- Holds the lower part of a robot's plastic skirt to the floor plate above it.
- Datum: the inner of two floor screws, at the floor plate's underside.
- Floor plate: 3 mm thick, two 5.5 mm holes for M5, the second 15 mm further out. The screws go in from above.
- Skirt: 3 mm thick, with an inner face of about 300 mm radius. One M5 screw comes from outside and meets that face 50 mm out and 41 mm below the datum.
- There the wall leans 21.5° from upright and widens toward the floor.
- With the skirt on, the inside can't be reached.
- Load: part of the skirt's weight, and knocks from shoes of 100 N, level and inward.
- Damp floors, indoors.
- Yearly need: 20.

No nut can be held behind the skirt, so the bracket itself needs threads. I take 4 mm steel, which gives M5 five turns, laser-cut as a 16 mm strip and bent once. One leg lies under the floor plate with two tapped holes. The other drops at the skirt's lean of 21.5° and has the third.

The leg against the skirt stays flat. Across 16 mm, a wall of 300 mm radius bows by only 8² / 600 = 0.1 mm, so the leg bears on both edges and can't rock. Rolling it to the curve would gain nothing.

A knock of 100 N, 41 mm below the plate, bends the strip with 4.1 N·m. That is 96 MPa in the full section and about 140 MPa beside the outer floor screw's hole, against a yield of 235. The bend's inside radius equals the thickness. Zinc plating keeps off rust from wet mopping.

The model, in OpenSCAD:

```openscad
/* Skirt bracket. x points outward and z up; z = 0 is the ground, and x = 0 the middle of the
   skirt's round end at the height of the skirt's screw. The brief's datum lies at x = 250, y = 0, z = 180. */

$fn = 96;
eps = 0.01;

WALL = 3;  // of the skirt
HEM_Z = 57;
LAP_Z = 644;  // above this height the skirt leans in
LAP_R = 197;
HEM_R = 320;
HEM_STRETCH = 110;  // toward the hem the round front and back draw apart, so far each way, with a flat flank between them
SLANT = 1.05;  // a level cut through the leaning wall, over its thickness
TUBE = 25;
FRAME_Z = 155;
FRAME_TOP = FRAME_Z + TUBE;
SKIRT_BOLT_Z = 140;
BRACKET_W = 16;
BRACKET_T = 4;
BRACKET_BOLT_R = [250, 265];
angle = 80;
sag = 0.11;

// The skirt's radius at the screw, and its lean from upright
skirt_r = LAP_R + (HEM_R - LAP_R) * (LAP_Z - SKIRT_BOLT_Z) / (LAP_Z - HEM_Z);
lean = atan2(HEM_R - LAP_R + HEM_STRETCH * sin(angle), LAP_Z - HEM_Z);

// Directions and points in the section, as [x, z]
out = [cos(lean), sin(lean)];
along = [-sin(lean), cos(lean)];
seat = [skirt_r, SKIRT_BOLT_Z] - out * (WALL * SLANT * cos(lean) + sag);
middle = seat - out * BRACKET_T / 2;
top_z = FRAME_TOP - BRACKET_T / 2;
knee = middle + along * (top_z - middle[1]) / along[1];
toe = middle - along * BRACKET_W / 2;


function arc(centre, r, from, to, steps = $fn / 4) =
    [for (i = [0:steps])
        let (a = from + (to - from) * i / steps)
        centre + r * [cos(a), sin(a)]];


// The section of a bent sheet along its middle line; the inside radius is one thickness.
module folded(start, knee, toe, t) {
    bend_r = 1.5 * t;  // of the middle line
    centre = knee - bend_r * [tan((90 - lean) / 2), 1];
    polygon(concat(
        [start + [0, t / 2]],
        arc(centre, 2 * t, 90, lean),
        [toe + out * t / 2, toe - out * t / 2],
        arc(centre, t, lean, 90),
        [start - [0, t / 2]]
    ));
}


// A hole that goes into the piece, against the z axis.
module bore(d, depth) {
    translate([0, 0, -depth - eps])
        cylinder(d = d, h = depth + 2 * eps);
}


difference() {
    rotate([90, 0, 0])
        linear_extrude(BRACKET_W, center = true)
            folded([BRACKET_BOLT_R[0] - 8, top_z], knee, toe, BRACKET_T);

    // M5
    for (r = BRACKET_BOLT_R)
        translate([r, 0, FRAME_TOP])
            bore(5, BRACKET_T);
    translate([seat[0], 0, seat[1]])
        rotate([0, 90 - lean, 0])
            bore(5, BRACKET_T);
}
```
